The turret of a painting arm carries a motor and a cable clamp behind its shoulder. This part keeps overspray off them and is wiped daily. 200 a year.

Datum: waist axis and turret deck (z = 0); x right, y forward.
- Motor: 80 mm square, 150 high, centred at y = -92.
- Cable clamp: 88 x 72 mm at z = 93; cables bend above it up to z = 220.
- Deck threads: M6 at x = -90 and x = 106, each at y = -96 and -16.
- A conduit boss needs a flat 74 mm face at x = 126, centred at y = -56, z = 48, with four M4 threads on a 63 mm circle and a 38 mm hole.
- Two leads go forward at x = -38, z = 210 through a bush for a 32 mm hole in a 5 mm wall.
- Room: the shoulder starts at y = 53. The upper arm sweeps everything beyond x = 95 above z = 110. A fixed stop passes 8 mm under the deck.

The hood has to be wide for the conduit but narrow where the arm sweeps. So it is two bodies in one: a main body that stays within 86 mm of the middle, and a low box on the right that reaches x = 126 and ends near z = 92, under the arm.

The roof follows its contents. It slopes from 252 mm at the front, over the cables, to 164 mm at the back, over the motor, and sheds what settles on it.

At 200 a year a sand casting in A356 forms this closed shape from one pattern and a core. The main walls are 5 mm, which also suits the bush. Only the underside, the conduit's face, the screw seats and the holes are cut.

The box overhangs the round deck, so it has its own floor. Its two screws run down through posts from the top, where a key reaches them. On the left a low rail takes two countersunk screws.

The model, in build123d:

```python
"""Turret hood. Here z counts from the underside of the arm's base, so the deck, the brief's z = 0, lies at DISC_TOP = 240; x and y are the brief's."""

import functools
import math
from typing import NamedTuple
from build123d import *

STOCK = 3  # on cast faces that are machined
DRAFT = 1.2  # degrees, from the parting
BLEND = 6  # where the bodies of a casting meet
LEAD = 0.5  # lead-in chamfer
PITCH = {3: 0.5, 4: 0.7, 5: 0.8, 6: 1, 8: 1.25, 10: 1.5, 12: 1.75}
CLEAR = {3: 3.4, 4: 4.5, 5: 5.5, 6: 6.6, 8: 9, 10: 11, 12: 13.5}
SPOT = {3: 6, 4: 8, 5: 10, 6: 12, 8: 16, 10: 20, 12: 20}  # counterbores and spot faces
RIGHT = (1, 0, 0)
FRONT = (0, 1, 0)
UP = (0, 0, 1)


def facing(at, way, turn=0):
    """The place at a point whose z looks along way, turned about it by so many degrees."""
    across = FRONT if abs(Vector(way).X) > 0.99 else Vector(RIGHT) - Vector(way) * Vector(way).X
    return Plane(at, across, way).location * Rot(0, 0, turn)


def ring(place, pcd, count, start=0):
    """Points on a bolt circle."""
    return [(place * Rot(0, 0, start + 360 * k / count) * Pos(pcd / 2, 0, 0)).position for k in range(count)]


class Screws(NamedTuple):
    """A set of like screws. Points lie on the face where the thread starts; the heads bear grip further along way."""
    size: int
    length: float
    grip: float
    points: list
    way: tuple  # one direction, or a list with one for each point
    kind: str = "ISO4762"

    @property
    def depth(self):
        return math.ceil(2 * (self.length - self.grip + 1.5 * PITCH[self.size])) / 2

    def holes(self, piece=Location()):
        ways = self.way if isinstance(self.way, list) else [self.way] * len(self.points)
        return [piece.inverse() * facing(point, way) for point, way in zip(self.points, ways)]

    def seats(self, piece=Location()):
        return [hole * Pos(0, 0, self.grip) for hole in self.holes(piece)]

    def threads(self, piece, depth=None):
        return [thread(self.size, hole.position, (hole * Pos(0, 0, -(depth or self.depth))).position) for hole in self.holes(piece)]


class Seat(NamedTuple):
    """Bores in line, widest first: (diameter, depth under the mouth), and True on those that fit."""
    mouth: Location
    steps: list

    def led_in(self, k):
        """A narrow step before a bore leads into it by itself."""
        return bool(self.steps[k][2:]) and (k == 0 or self.steps[k - 1][0] - self.steps[k][0] > 20)


def thread(size, start, end, male=False, pitch=None):
    return {"male": male, "d": size, "pitch": pitch or PITCH[size], "from": [round(v, 3) for v in start], "to": [round(v, 3) for v in end]}


SHOULDER_Z = 450
DISC_TOP = 240
SHOULDER_CABLE_X, CABLE_HOLE = -38, 32  # the way from the hood into the shoulder cover, which passes the leads' plugs
HOOD_W, HOOD_Y, HOOD_TOP, HOOD_WALL, HOOD_EDGE = 154, (-142, 50), (404, 458, 492), 5, 13  # top: at the back, the middle and the front
HOOD_BOX = (126, 330)  # the low box on the right: its side and top
HOOD_PAD, HOOD_PAD_X = [(-62, 349, 6), (50, 346), (50, 472), (-62, 428, 6)], 86
HOOD_PAD_ROOM = [(-56, 355, 4), (43, 352, 4), (43, 462, 4), (-56, 424, 4)]
HOOD_RAIL = (-102, -112, 252)  # side, back end, top
HOOD_SLOT, HOOD_SLOT_FOOT = (22, 338, 382, 10, 1.5), 18  # x, bottom, top, width, depth; and the length of its foot
HOOD_RAIL_SCREWS = Screws(6, 20, 10.5, [(-90, y, DISC_TOP) for y in (-96, -16)], UP, "ISO10642")
HOOD_BOX_SCREWS = Screws(6, 95, 85, [(106, y, DISC_TOP) for y in (-96, -16)], UP)
BOSS_FLANGE = 7
CONDUIT_D = 36
TURRET_BOSS_AT = facing((HOOD_BOX[0], -56, 288), RIGHT)


def boss_screws(place):
    return Screws(4, 14, BOSS_FLANGE, ring(place, 63, 4, 45), RIGHT)


TURRET_BOSS_SCREWS = boss_screws(TURRET_BOSS_AT)


def outline(corners):
    """A polygon; a corner's third number rounds it, or chamfers it if it is negative."""
    with BuildSketch() as sketch:
        Polygon(*[corner[:2] for corner in corners], align=None)
        for x, y, size in (corner for corner in corners if len(corner) > 2):
            vertex = sketch.vertices().sort_by_distance((x, y, 0))[0]
            fillet(vertex, size) if size > 0 else chamfer(vertex, -size)
    return sketch.face() if sketch.face().normal_at().Z > 0 else -sketch.face()


def rectangle(x0, x1, y0, y1, r=0, top=None):
    """A rectangle with round corners; top is the radius of the upper two if it differs."""
    corners = [(x0, y0, r), (x1, y0, r), (x1, y1, top or r), (x0, y1, top or r)]
    return outline([corner if corner[2] else corner[:2] for corner in corners])


def section(profile):
    """The half section of a round piece, from corners (radius, z)."""
    return Plane.XZ * outline(profile)


def spun(profile, place=Location()):
    with BuildPart() as part:
        revolve(section(profile), Axis.Z)
    return place * part.part


def drafted(face, plane, up=0, down=0, edge=0, draft=DRAFT):
    """A cast block that narrows both ways from its parting plane; edge rounds its ends."""
    with BuildPart() as block:
        for way, high in ((1, up), (-1, down)):
            if high:
                extrude(plane * face if way > 0 else -(plane * face), amount=high, taper=draft)
                if edge:
                    fillet(block.faces().filter_by(plane).sort_by(Axis(plane.origin, plane.z_dir * way))[-1].edges(), edge)
    return block.part


def drill_depth(screws):
    return screws.depth + 2 * PITCH[screws.size]


class Cut(BasePartObject):
    """Takes a round feature, given by its half section, out of the piece at each place."""

    def __init__(self, profile, places):
        tool = spun(profile).solid()
        super().__init__(Part([tool.moved(place) for place in places]), mode=Mode.SUBTRACT)


class Tapped(Cut):
    """The tapped holes of a set of screws: blind, with the drill's run-on and point, or through a wall. run drills on, to make a way for grease."""

    def __init__(self, screws, piece=Location(), through=0, run=0):
        r, core, deep = screws.size / 2, (screws.size - PITCH[screws.size]) / 2, run or drill_depth(screws)
        blind = [(r, -screws.depth), (core, -screws.depth), (core, -deep), (0, -deep - core * math.tan(math.radians(20)))]
        super().__init__([(0, 0.5), (r, 0.5), *([(r, -through), (0, -through)] if through else blind)], screws.holes(piece))


class Cleared(Cut):
    """The clearance holes of a set of screws; sunk counterbores or spot-faces them from so far above the heads' seats."""

    def __init__(self, screws, piece=Location(), sunk=0):
        r, low = CLEAR[screws.size] / 2, -screws.grip - 0.5
        if screws.kind == "ISO10642":
            head = 1.12 * screws.size
            mouth = [(0, sunk + 1), (head + sunk + 1, sunk + 1), (r, r - head)]
            low -= 1
        else:
            mouth = [(0, sunk), (SPOT[screws.size] / 2, sunk), (SPOT[screws.size] / 2, 0), (r, 0)] if sunk else [(0, 0.5), (r, 0.5)]
        super().__init__([*mouth, (r, low), (0, low)], screws.seats(piece))


class Bored(Cut):
    """The bores of a seat."""

    def __init__(self, seat):
        profile, top = [(0, 0)], 0
        for k, (d, depth, *_) in enumerate(seat.steps):
            profile += [(d / 2 + LEAD, -top), (d / 2, -top - LEAD)] if seat.led_in(k) else [(d / 2, -top)]
            profile.append((d / 2, -depth))
            top = depth
        super().__init__([*profile, (0, -top)], [seat.mouth])


def side_plane(x):
    return Plane.YZ.offset(x)


def back_plane(y):
    return Plane.XZ.offset(-y)


def hood_body(inset):
    """The hood's main body, inset by a wall for its hollow. It narrows toward the back and slopes down to it."""
    back, front = HOOD_Y[0] + inset, HOOD_Y[1] - inset
    low, half, drop = DISC_TOP - 2 * STOCK, HOOD_W / 2 - inset, 1.1 * inset
    with BuildPart() as body:
        with BuildSketch(Plane.YZ):
            with BuildLine():
                Polyline((back, HOOD_TOP[0] - drop / 2), (back, low - 20), (front, low - 20), (front, HOOD_TOP[2] - 1.3 * drop))
                ThreePointArc((front, HOOD_TOP[2] - 1.3 * drop), (sum(HOOD_Y) / 2, HOOD_TOP[1] - drop), (back, HOOD_TOP[0] - drop / 2))
            make_face()
        extrude(amount=HOOD_W, both=True)
        add(drafted(rectangle(-half, half, low - 2 * inset, 600), back_plane(HOOD_Y[1]), HOOD_Y[1] - HOOD_Y[0] + 1), mode=Mode.INTERSECT)
        fillet([e for e in body.edges() if e.center().Z > DISC_TOP and e.center().Y < front - 1], HOOD_EDGE - inset)
    return body.part


@functools.cache
def hood_skin():
    front, length, low = back_plane(HOOD_Y[1]), HOOD_Y[1] - HOOD_Y[0], DISC_TOP - 2 * STOCK
    with BuildPart() as skin:
        add(hood_body(0))
        with BuildPart(mode=Mode.PRIVATE) as pads:
            extrude(Plane.YZ * outline(HOOD_PAD), amount=HOOD_PAD_X + 2, both=True)
            add(drafted(rectangle(-HOOD_PAD_X, HOOD_PAD_X, 300, 500), front, length), mode=Mode.INTERSECT)
            fillet([e for e in pads.edges() if abs(e.center().X) > HOOD_W / 2 and e.center().Y < HOOD_Y[1] - 1], 4)
        box = drafted(rectangle(40, HOOD_BOX[0] + 2 * STOCK, low, HOOD_BOX[1] + 2, top=HOOD_EDGE), front, length, edge=HOOD_WALL)
        rail = drafted(rectangle(HOOD_RAIL[0], -60, low, HOOD_RAIL[2] + 2, top=3), front, HOOD_Y[1] - HOOD_RAIL[1])
        for part in (pads.part, box, rail):
            add(part)
            fillet([e for e in skin.edges(Select.NEW) if e.center().Y < HOOD_Y[1] - 1 and e.center().Z > DISC_TOP], BLEND / 2)
        add(drafted(hood_slot(), back_plane(HOOD_Y[0]), down=HOOD_SLOT[4], draft=10), mode=Mode.SUBTRACT)
    return skin.part


@functools.cache
def hood_room():
    with BuildPart() as room:
        with BuildSketch(Plane.XY.offset(DISC_TOP + HOOD_WALL)):  # the low box has a floor, and a post for each screw
            add(rectangle(20, HOOD_BOX[0] - 8, HOOD_Y[0] + HOOD_WALL + 1, HOOD_Y[1] - HOOD_WALL - 1, 6))
            with Locations(*[(x + 8, y) for x, y, _ in HOOD_BOX_SCREWS.points]):
                SlotCenterToCenter(16, 16, mode=Mode.SUBTRACT)
        extrude(amount=HOOD_BOX[1] - DISC_TOP - 2 * HOOD_WALL - 2)
        add(hood_body(HOOD_WALL))
        extrude(Plane.YZ * outline(HOOD_PAD_ROOM), amount=HOOD_PAD_X - HOOD_WALL - 2, both=True)
    return room.part


def hood_slot():
    x, low, high, width, _ = HOOD_SLOT
    left, right, toe, r = x - width / 2, x + width / 2, x - width / 2 + HOOD_SLOT_FOOT, width / 2 - 1
    return outline([(left, low, r), (toe, low, r), (toe, low + width, r), (right, low + width, 2), (right, high, r), (left, high, r)])


HOOD_CONDUIT_SEAT = Seat(TURRET_BOSS_AT, [(CONDUIT_D + 2, 10)])
HOOD_BUSH_SEAT = Seat(facing((SHOULDER_CABLE_X, HOOD_Y[1], SHOULDER_Z), FRONT), [(CABLE_HOLE, HOOD_WALL + 1)])

with BuildPart() as hood:
    add(hood_skin())
    add(hood_room(), mode=Mode.SUBTRACT)
    split(bisect_by=Plane.XY.offset(DISC_TOP), keep=Keep.TOP)
    split(bisect_by=side_plane(HOOD_BOX[0]), keep=Keep.BOTTOM)
    Bored(HOOD_CONDUIT_SEAT)
    Bored(HOOD_BUSH_SEAT)
    Tapped(TURRET_BOSS_SCREWS, through=9)
    Cleared(HOOD_RAIL_SCREWS, sunk=2)
    Cleared(HOOD_BOX_SCREWS, sunk=8)

result = hood.part
```
